In the greased lift drive of a toy robot, a single-start, right-hand nylon worm of module 0.5 and 6 mm pitch diameter turns at 9,600 rpm under the motor's rated load, and faster under less, square to a fixed 2 mm steel shaft 10 mm from its axis; a gear on that shaft must slow it 28 times. The same piece drives a 36-tooth gear of module 0.5 and profile shift −0.35, 11.5 mm away, whose teeth lie 5.4 to 8.4 mm to the right of the worm's axis. Case walls stand 10.4 mm to each side of that axis, the output torque reaches about 22 mN m when the lift is blocked, and 100,000 pieces a year are wanted.

Twenty-eight teeth of module 0.5 fit the 10 mm centre distance. The second mesh, at 11.5 mm, leaves room for ten teeth, shifted +0.35 to suit the partner and to keep their roots strong. Both gears are one moulding, so no joint has to carry the torque.

Acetal runs well on steel and on the nylon worm. The worm's lead angle is only 4.8°, so the wheel's teeth are straight, 3.6 mm wide, and the piece draws along its axis. The price is a small contact patch, with a force of 22 / 7 = 3.1 N on it; wear there needs a life test.

The pinion sees 22 / 2.5 = 9 N, about 20 MPa over the 3 mm of contact. Its teeth run from the wheel's side face to 0.3 mm past the mesh.

Hubs reach to 0.3 mm from both case walls and keep the wheel under the worm. The bore is true at 2.1 mm in the middle and widens toward both ends for draft. A groove sinks the gate scar below the thrust face.

The part in CadQuery (millimetres):

```python
"""Worm wheel."""

import math
import cadquery as cq

SHAFT_RUN = 2.2


def polar(radius, angle):
    return (radius * math.cos(math.radians(angle)), radius * math.sin(math.radians(angle)))


def lean(length, draft):
    return abs(length) * math.tan(math.radians(draft))


PINION_SHIFT, PRESSURE_ANGLE, BACKLASH = 0.35, 20.0, 0.24  # backlash in modules
GATE_SINK = 0.3
WORM_MODULE = 0.5
WORM_WHEEL = 28
LIFT_STAGES = [(0.5, 10, 36), (0.6, 9, 41), (1.0, 10, 30)]  # module, pinion, wheel
CASE_ROOM = 10.4


def teeth(module, count, x0, x1, shift=0.0):
    """An involute spur gear about x, with a tooth along +y."""
    alpha, pitch = math.radians(PRESSURE_ANGLE), module * count / 2
    base, root, tip = pitch * math.cos(alpha), pitch - module * (1.25 - shift), pitch + module * (1 + shift) - 0.12 * module * (shift > 0)

    def half(radius):
        roll = math.acos(min(base / radius, 1))
        return math.degrees((math.pi / 2 + 2 * shift * math.tan(alpha) - BACKLASH / 2) / count + math.tan(alpha) - alpha - math.tan(roll) + roll)

    start = max(root, base)
    middle = (start + tip) / 2
    foot = half(start)
    profile = cq.Workplane("YZ", origin=(x0, 0, 0)).moveTo(*polar(root, -foot))
    for k in range(count):
        angle = 360 * k / count
        profile = (
            profile.lineTo(*polar(start, angle - foot))
            .threePointArc(polar(middle, angle - half(middle)), polar(tip, angle - half(tip)))
            .lineTo(*polar(tip, angle + half(tip)))
            .threePointArc(polar(middle, angle + half(middle)), polar(start, angle + foot))
            .lineTo(*polar(root, angle + foot))
        )
        if k < count - 1:
            profile = profile.lineTo(*polar(root, 360 * (k + 1) / count - foot))
    return profile.close().extrude(x1 - x0)


def turned(points):
    """A profile of (x, radius) points, turned about x."""
    return cq.Workplane("XY").polyline(points).close().revolve(360, (0, 0, 0), (1, 0, 0))


def hub(d, a, b, draft=1.2):
    """A round boss about x, d across at a, tapering toward b."""
    return turned([(a, 0), (a, d / 2), (b, d / 2 - lean(b - a, draft)), (b, 0)])


def drawn_bore(d, x0, x1):
    """A long bore about x: true to size between x0 and x1, and drafted from there to both ends."""
    wide = d / 2 + lean(16, 0.6)
    return turned([(x0 - 16, 0), (x0 - 16, wide), (x0, d / 2), (x1, d / 2), (x1 + 16, wide), (x1 + 16, 0)])


module, pinion, _ = LIFT_STAGES[0]

# x of the hub's end that carries the gate; a groove keeps its scar off the thrust face
gated = 0.3 - CASE_ROOM
groove = cq.Workplane("XY", origin=(gated, 0, 0)).box(2 * GATE_SINK, 6, 1.4, centered=(True, False, True))

result = (
    teeth(WORM_MODULE, WORM_WHEEL, -1.8, 1.8)
    .union(teeth(module, pinion, 1.8, 8.7, PINION_SHIFT))
    .union(hub(4.4, -1.8, gated))
    .union(hub(4.05, 8.7, CASE_ROOM - 0.3))
    .cut(drawn_bore(SHAFT_RUN - 0.1, -3, 4))
    .cut(groove)
)
```
